- Turns the rocking of a shaft into the pull of a ball-jointed rod, which swings the thread spreader of a sewing head.
- Datum: the front end of the shaft, 14.96 mm in diameter. A bearing bush begins 22.8 mm behind it.
- The ball's centre is 63 mm from the shaft's axis and 17 mm behind the datum. Its stud points forward: an 11 mm collar seats 11.5 mm in front of the ball's centre, followed by 8.5 mm of M6 shank. A lock nut, 3 mm thick and 10 mm across flats, goes on from the front.
- The fitter sets the spreader's reach by turning this part on the shaft, at any angle, and then fixes it.
- Torque reverses at up to 21 N m, 2,200 times a minute, over about 17° each way.
- Yearly need: 400.

Setting at any angle rules out a key or a flat, so the hub is slit and clamped. An M6 screw crosses the 1.5 mm slit 14 mm from the axis, close to the shaft but with 3.2 mm of metal between its hole and the bore. The hub is 22.5 mm long, nearly all the room in front of the bush, for the most grip.

A deep hub with an ear and a thin arm suits an investment casting in steel; it is then reamed, tapped and slit.

The arm is 5.5 mm thick and tapers toward the eye. The rod's force is 21 / 0.063 = 333 N. Where the arm leaves the hub it is 15.8 mm wide, and bends at 333 × 52 / (5.5 × 15.8² / 6) = 76 MPa, plus a smaller twist from the ball's offset.

The eye is tapped M6, and its front is set back 0.7 mm. The shank then stands 0.7 mm out of the lock nut, so its end chamfer is outside and the nut is full of thread.

The model, in CadQuery:

```python
"""Spreader drive lever. The clamp's ear points to +y, and z = 0 is the front; swung on the shaft, it sets the spreader's reach."""

from math import acos, cos, degrees, radians, sin, sqrt
import cadquery as cq

SHAFT_D = 15
SPREADER_DRIVE = (63, 120)
DRIVE_T = 5.5
DRIVE_HUB_L = 22.5
DRIVE_SLIT = 1.5
DRIVE_EYE = 140
DRIVE_SINK = 0.7  # the drive lever's eye is set back, so that the stud's thread fills its nut

HUB_R = 11
EAR_W, EAR_L, EAR_R = 16, 20, 2
WEB_R, WEB_EYE_R = 8.5, 5
EYE_R = 7.5
BLEND = 3


def polar(r, angle):
    return cq.Vector(r * cos(radians(angle)), r * sin(radians(angle)), 0)


def corner(center, r, normal, way):
    """The inside corner between a round and a side of the web: its ends on the round and on the web, and its middle."""
    rise = WEB_R + BLEND - normal.dot(center)
    c = center + normal * rise + way * sqrt((r + BLEND) ** 2 - rise**2)
    on_round = center + (c - center) * (r / (r + BLEND))
    on_web = c - normal * BLEND
    middle = c + (on_round + on_web - c * 2).normalized() * BLEND
    return on_round, middle, on_web


eye = polar(SPREADER_DRIVE[0], DRIVE_EYE)

# The hub and its ear
ear = (
    cq.Workplane("XY")
    .center(0, EAR_L / 2)
    .rect(EAR_W, EAR_L)
    .extrude(-DRIVE_HUB_L)
    .edges("|Z and >Y")
    .fillet(EAR_R)
)
hub = (
    cq.Workplane("XY")
    .circle(HUB_R)
    .extrude(-DRIVE_HUB_L)
    .union(ear)
    .edges("|Z")
    .filter(lambda e: 7 < e.Center().y < 8)
    .fillet(BLEND)
)

# Two eyes and the tapered web between them
lean = degrees(acos((WEB_R - WEB_EYE_R) / SPREADER_DRIVE[0]))
upper, lower = polar(1, DRIVE_EYE - lean), polar(1, DRIVE_EYE + lean)
upper_way, lower_way = polar(1, DRIVE_EYE - lean + 90), polar(1, DRIVE_EYE + lean - 90)
ear_corner = cq.Vector(-EAR_W / 2 + EAR_R, EAR_L - EAR_R, 0)

a, ab, b = corner(ear_corner, EAR_R, upper, upper_way)
d, cd, c = corner(eye, EYE_R, upper, upper_way * -1)
e, ef, f = corner(eye, EYE_R, lower, lower_way * -1)
h, gh, g = corner(cq.Vector(0, 0, 0), HUB_R, lower, lower_way)

arm = (
    cq.Workplane("XY")
    .moveTo(0, 0)
    .lineTo(a.x, a.y)
    .threePointArc(ab, b)
    .lineTo(c.x, c.y)
    .threePointArc(cd, d)
    .threePointArc(eye + polar(EYE_R, DRIVE_EYE), e)
    .threePointArc(ef, f)
    .lineTo(g.x, g.y)
    .threePointArc(gh, h)
    .close()
    .extrude(-DRIVE_T)
)

eye_sink = cq.Workplane("XY").center(eye.x, eye.y).circle(8).extrude(-DRIVE_SINK)
shaft_bore = cq.Workplane("XY").circle(SHAFT_D / 2).extrude(-DRIVE_HUB_L)
stud_hole = cq.Workplane("XY").center(eye.x, eye.y).circle(6 / 2).extrude(-DRIVE_T)

# The clamp screw: clear on the +x side of the slit, tapped on the other
screw_clearance = cq.Workplane("YZ").center(14, -14).circle(6.6 / 2).extrude(10)
screw_thread = cq.Workplane("YZ").center(14, -14).circle(6 / 2).extrude(-10)
slit = cq.Workplane("XY").center(0, 11).rect(DRIVE_SLIT, 22).extrude(-DRIVE_HUB_L)

result = (
    hub.union(arm)
    .cut(eye_sink)
    .cut(shaft_bore)
    .cut(stud_hole)
    .cut(screw_clearance)
    .cut(screw_thread)
    .cut(slit)
)
```
